The sample block of a thermal cycler takes 48 tubes of 0.2 ml, 6 x 8 at 9 mm pitch, and carries heat to and from them. Each tube has a 17° cone, 11 mm long and 6 mm across at its top. Datum: the middle of the block's underside, z up.

- Below: four 30 x 40 mm Peltier modules centred at x ±15.5, y ±20.5, with graphite between. They take up to 288 W and press up with 1,200 N.
- Around: a plastic frame with a 63.6 x 82.6 mm opening. At z 5 a lip narrows it to 55 x 74 mm and holds the block down. A silicone cord, 1.5 mm thick, must seal this gap.
- Underneath: two thermistors (4 x 1.5 x 1.3 mm) and two thermal fuses (5.2 x 4.1 x 2.3 mm), with leads leaving at the long sides at y ±20.5.

It must heat at 2 °C/s and cool at 1 °C/s between 10 and 95 °C, and withstand condensate and 70% ethanol. The lid presses with up to 112 N. Make 1,500 a year.

Speed decides the shape: every gram must be heated. The block is milled from aluminium 6061-T6, which conducts well, and anodised against condensate. It weighs about 120 g, so 288/(120 x 0.9) = 2.7 °C/s before losses and tubes.

To save weight, the outline follows the wells in scallops, and 35 holes of 5 mm lie between them. The top 2 mm are separate 7 mm collars, with 2 mm between them for the cutter.

Wells are 5.6 mm at the mouth and 10 mm deep, so a tube seats on its cone with its tip clear of the floor. The 5 mm of metal below spreads the heat.

The 63 x 82 mm flange is 5 mm thick. Inside the seal groove the lip bears on about 840 mm²: 1,200/840 = 1.4 MPa. Groove depth and gap make 0.9 + 0.3 = 1.2 mm, which squeezes the cord by 20%. Slots and pockets underneath sink the sensors and fuses, so the modules meet a flat face.

CAD program (build123d, mm):

```python
"""Well block."""

from math import radians, tan
from build123d import *

WELL_PITCH, COLUMNS, ROWS = 9, 6, 8
WELL_D, WELL_DEPTH, WELL_TAPER, WELL_BOSS = 5.6, 10, 17, 7  # for 0.2 ml tubes
WELL_FOOT = WELL_D - 2 * WELL_DEPTH * tan(radians(WELL_TAPER / 2))
BLOCK = (63, 82)
BLOCK_R = 5
FLANGE_H = 5
BLOCK_H = 15
COLLAR_H = 2
SCALLOP_R, LIGHTEN_D, LIGHTEN_DEPTH = 2, 5, 9
GROOVE_Z = 2.3
GROOVE_W = 2
GROOVE_DEPTH = 0.9
SENSOR_SLOT, SENSOR_X, SENSOR_Y = (1.6, 1.3), 14, 20.5
CUT_OUT_POCKET = (6, 4.6, 2.4)
CUT_OUT_X = 25.5
CUT_OUT_SLOT = 3.6
HIGH = (Align.CENTER, Align.CENTER, Align.MAX)
CUT = Mode.SUBTRACT


def level(z):
    return Plane.XY.offset(z)


def raised(face, z0, z1, taper=0):
    """The face drawn from z0 to z1; it narrows on the way by the taper."""
    with BuildPart() as body:
        extrude(Pos(0, 0, z0) * face, abs(z1 - z0), dir=(0, 0, z1 - z0))
    sides = lambda solid: [f for f in solid.faces() if f.bounding_box().size.Z > 0.01]
    neutral = Plane((0, 0, z0), z_dir=(0, 0, z1 - z0))
    return Part([s.draft(sides(s), neutral, taper) for s in body.solids()]) if taper else body.part


def wells():
    return GridLocations(WELL_PITCH, WELL_PITCH, COLUMNS, ROWS)


def block_wall():
    """The scalloped outline round the wells."""
    with BuildSketch() as face:
        with wells():
            Circle(WELL_BOSS / 2)
        Rectangle(WELL_PITCH * (COLUMNS - 1), WELL_PITCH * (ROWS - 1))
        out = ((WELL_BOSS / 2 + SCALLOP_R) ** 2 - (WELL_PITCH / 2) ** 2) ** 0.5
        reach = 2 * out * WELL_BOSS / (WELL_BOSS + 2 * SCALLOP_R)
        x, y = WELL_PITCH * (COLUMNS - 1), WELL_PITCH * (ROWS - 1)
        Rectangle(x + reach, y + reach)
        with GridLocations(x + 2 * out, WELL_PITCH, 2, ROWS - 1):
            Circle(SCALLOP_R, mode=CUT)
        with GridLocations(WELL_PITCH, y + 2 * out, COLUMNS - 1, 2):
            Circle(SCALLOP_R, mode=CUT)
    return face.sketch


with BuildPart() as block:
    with BuildSketch():
        RectangleRounded(*BLOCK, BLOCK_R)
    extrude(amount=FLANGE_H)
    with BuildSketch(level(GROOVE_Z)):
        RectangleRounded(BLOCK[0] + 2, BLOCK[1] + 2, BLOCK_R)
        RectangleRounded(BLOCK[0] - 2 * GROOVE_DEPTH, BLOCK[1] - 2 * GROOVE_DEPTH, BLOCK_R - GROOVE_DEPTH, mode=CUT)
    extrude(amount=GROOVE_W, mode=CUT)
    add(raised(block_wall(), FLANGE_H, BLOCK_H - COLLAR_H))
    with Locations((0, 0, BLOCK_H)):
        with wells():
            Cylinder(WELL_BOSS / 2, COLLAR_H, align=HIGH)
            Cone(WELL_FOOT / 2, WELL_D / 2, WELL_DEPTH, align=HIGH, mode=CUT)  # tube 0.2 hole
        with GridLocations(WELL_PITCH, WELL_PITCH, COLUMNS - 1, ROWS - 1):
            Cylinder(LIGHTEN_D / 2, LIGHTEN_DEPTH, align=HIGH, mode=CUT)
    with BuildSketch():
        for side in (-1, 1):
            SlotCenterPoint((side * BLOCK[0] / 2, side * SENSOR_Y), (side * SENSOR_X, side * SENSOR_Y), SENSOR_SLOT[0])
            with Locations((-side * BLOCK[0] / 2, side * SENSOR_Y)):
                Rectangle(BLOCK[0] - 2 * CUT_OUT_X, CUT_OUT_SLOT)
    extrude(amount=SENSOR_SLOT[1], mode=CUT)
    with BuildSketch():
        with Locations((-CUT_OUT_X, SENSOR_Y), (CUT_OUT_X, -SENSOR_Y)):
            RectangleRounded(*CUT_OUT_POCKET[:2], 1)
    extrude(amount=CUT_OUT_POCKET[2], mode=CUT)

result = block.part
```
